Design the lower half of a slide-in battery case for a toy drone, 100,000 a year. Datum: ground level at the craft's centre, y rearward. The bay is 33.6 mm wide from z 2 to 14, with a stop at y 1 and an open tail. Its floor is cut away 19 mm wide behind y 52, for a finger to draw the case out.

Inside go a cell of 30 × 42 × 8 mm on 0.5 mm foam, from y 11, and a contact socket 10 mm wide at the front, with a flange 14 × 1 mm from y 2.25, which takes the plugging force. At the rear is a charge board 0.8 mm thick, y 53.8 to 64, underside at z 4.7, wired from below. It carries a USB socket 7.5 × 2.5 mm and a lamp at x −6.

A lid closes the case at z 12.8 with screw bosses at (±12.8, 6.2) and (±12.8, 57.6). Its 11 mm latch is pressed down at the tail and must not be overbent. Only a tool may open the case.

The bay leaves little to spare, so the tray is a plain open box in ABS, 33.2 mm wide with 1.0 mm walls. That gives the cell 0.5 to 0.6 mm at each side.

Four screws go up from below through towers joined to the side walls. Their heads sit sunk in wells, so nothing drags on the bay's floor. The towers end at z 4.7. The rear pair carries the charge board there, which keeps 1.6 mm free beneath it for the wires.

At the front, two ribs stand behind the contact socket's flange and take the push when the pack goes home. The rear wall has a window of 8.2 × 3.2 mm for the USB plug and a 1.5 mm hole for the lamp, both formed by one slide. Its top edge is cut down to z 10.9 under the latch, which stops the thumb after 1.4 mm.

Two ridges 13 mm long stand 0.9 mm below the floor at the tail, where a fingertip finds them.

CAD program (CadQuery, mm):

```python
"""Battery tray."""

import math
import cadquery as cq

WALL = 1.0
TRAY_WALL = 1.0
RIB_DRAFT = math.tan(math.radians(0.6))
CLEAR_D = 1.9
HEAD_ROOM_D = 3.8
BELLY = 1
PARTING = 14
FLOOR = BELLY + WALL
TOWER_D = 5.7
PACK_HALF = 16.6
PACK_FRONT = 1
PACK_Z = (FLOOR + 0.1, PARTING - 0.2)
PACK = [(PACK_HALF, PACK_FRONT, 2), (PACK_HALF, 61.6, 2), (8.4, 65.3, 6)]
PACK_SCREWS = [(12.8, 6.2), (12.8, 57.6)]
PACK_SCREW_SEAT = 3.7
PACK_TOWER_TOP = 4.7
LATCH_W = 11
LATCH_T = 1.5
LATCH_CATCH = 64.2
LATCH_END = 69
LATCH_ROOM = 1.4
CHARGER_T = 0.8
CHARGER_VENTS_Y = 55
CHARGER_TOP = PACK_TOWER_TOP + CHARGER_T
CHARGE_LAMP_AT = (-6, 62)
CHARGE_LAMP_D = 1.5
USB = (7.5, 5, 2.5)
USB_PLAY = 0.35
GRIP_HALF, GRIP_W, GRIP_Z, GRIP_Y = 6.5, 1.6, BELLY + 0.2, (58, 62)  # ridges under the pack, to draw it out by
CONTACT_W = 10


def mirrored(half):
    return [*half, *[(-x, y, r) for x, y, r in reversed(half)]]


def either_side(*places):
    return [(side * x, *rest) for x, *rest in places for side in (1, -1)]


def outline(corners, z=0.0, inset=0.0):
    """The closed outline through corners (x, y, radius), anticlockwise, moved inward by inset."""
    ends = []
    for k, (x, y, radius) in enumerate(corners):
        here = cq.Vector(x, y, z)
        before = cq.Vector(*corners[k - 1][:2], z)
        after = cq.Vector(*corners[(k + 1) % len(corners)][:2], z)
        a, b = (here - before).normalized(), (after - here).normalized()
        half_turn = a.getAngle(b) / 2
        inward = (b - a).normalized()
        here = here + inward * (inset / math.cos(half_turn))
        r = radius - inset
        reach, bulge = r * math.tan(half_turn), r / math.cos(half_turn) - r
        ends.append((here - a * reach, here + inward * bulge, here + b * reach))
    edges = []
    for (start, middle, end), following in zip(ends, ends[1:] + ends[:1]):
        edges.append(cq.Edge.makeThreePointArc(start, middle, end))
        edges.append(cq.Edge.makeLine(end, following[0]))
    return cq.Wire.assembleEdges(edges)


def rib(x0, y0, x1, y1, root, tip):
    """A rib or notch that has this size at its tip and grows toward its root."""
    width, depth = abs(x1 - x0), abs(y1 - y0)
    growth = 2 * RIB_DRAFT * abs(tip - root)
    return (
        cq.Workplane("XY", origin=((x0 + x1) / 2, (y0 + y1) / 2, tip))
        .rect(width, depth)
        .workplane(offset=root - tip)
        .rect(width + growth, depth + growth)
        .loft(ruled=True)
    )


def boss(d, root, tip):
    """A boss that has this diameter at its tip and grows toward its root."""
    height = tip - root
    return cq.Solid.makeCone(d / 2 + RIB_DRAFT * height, d / 2, height, pnt=cq.Vector(0, 0, root))


LID_Z = PACK_Z[1] - WALL
SOCKET_FLANGE_Y = PACK_FRONT + TRAY_WALL + 0.25


def tray_body(wall=0.0):
    lean = (LID_Z - PACK_Z[0]) * RIB_DRAFT
    bottom = outline(mirrored(PACK), PACK_Z[0] + min(wall, WALL), wall + lean)
    top = outline(mirrored(PACK), LID_Z, wall)
    return cq.Workplane(obj=cq.Solid.makeLoft([bottom, top], True))


def tray_notches():
    """For the socket at the front and the latch at the rear."""
    return [
        rib(-CONTACT_W / 2 - 0.1, PACK_FRONT - 1, CONTACT_W / 2 + 0.1, PACK_FRONT + 2, LID_Z + 1, PACK_Z[0] + WALL),
        rib(-LATCH_W / 2 - 0.5, LATCH_CATCH - 1, LATCH_W / 2 + 0.5, LATCH_END, LID_Z + 1, PACK_Z[1] - LATCH_T - LATCH_ROOM),
    ]


def tray_wells():
    """The wells that the pack's four screws are driven through."""
    wells = cq.Workplane("XY", origin=(0, 0, PACK_Z[0])).pushPoints(either_side(*PACK_SCREWS))
    return [
        wells.circle(HEAD_ROOM_D / 2).extrude(PACK_SCREW_SEAT - PACK_Z[0]),
        cq.Workplane("XY", origin=(0, 0, PACK_Z[0]))
        .pushPoints(either_side(*PACK_SCREWS))
        .circle(CLEAR_D / 2)
        .extrude(PACK_TOWER_TOP - PACK_Z[0]),
    ]


def tray_windows():
    """For a USB micro-B plug and for the charge lamp, in the rear wall."""
    usb = (
        cq.Workplane("XZ", origin=(0, LATCH_CATCH - 1, CHARGER_TOP + USB[2] / 2))
        .rect(USB[0] + 2 * USB_PLAY, USB[2] + 2 * USB_PLAY)
        .extrude(LATCH_CATCH - LATCH_END)
        .edges("|Y")
        .fillet(0.6)
    )
    lamp = (
        cq.Workplane("XZ", origin=(CHARGE_LAMP_AT[0], LATCH_CATCH - 1, CHARGER_TOP + CHARGE_LAMP_D / 2))
        .circle(CHARGE_LAMP_D / 2)
        .extrude(LATCH_CATCH - LATCH_END)
    )
    return [usb, lamp]


def pack_vents(z):
    """Narrow slots that let the cell cool, through the wall that begins at z."""
    return (
        cq.Workplane("XY", origin=(0, 0, z))
        .pushPoints([(x, y) for (x,) in either_side((2,), (6,), (12,)) for y in (17, 27, 37)])
        .rect(1.6, 8)
        .extrude(WALL)
        .edges("|Z")
        .fillet(0.7)
    )


floor = PACK_Z[0] + WALL
tray = tray_body()
for hollow in [tray_body(TRAY_WALL), *tray_notches()]:
    tray = tray.cut(hollow)
for side in (1, -1):  # back the socket's flange
    tray = tray.union(
        rib(side * (CONTACT_W / 2 + 0.3), SOCKET_FLANGE_Y + WALL + 0.15, side * (CONTACT_W / 2 + 0.3 + TRAY_WALL), SOCKET_FLANGE_Y + 5, floor - 0.3, floor + 5)
    )
for y in GRIP_Y:
    tray = tray.union(rib(-GRIP_HALF, y - GRIP_W / 2, GRIP_HALF, y + GRIP_W / 2, floor - 0.3, GRIP_Z))
for x, y in either_side(*PACK_SCREWS):  # screw towers, joined to the side walls
    tray = tray.union(boss(TOWER_D, floor - 0.3, PACK_TOWER_TOP).translate(cq.Vector(x, y, 0)))
    tray = tray.union(rib(x, y - 2, math.copysign(PACK_HALF - TRAY_WALL / 2, x), y + 2, floor - 0.3, PACK_TOWER_TOP))
for opening in [*tray_wells(), *tray_windows()]:
    tray = tray.cut(opening)
tray = tray.cut(pack_vents(PACK_Z[0]))
charger_vents = (
    cq.Workplane("XY", origin=(0, CHARGER_VENTS_Y, PACK_Z[0]))
    .rarray(4, 1, 4, 1)
    .circle(1.1)
    .extrude(WALL)
)
tray = tray.cut(charger_vents)

result = tray
```
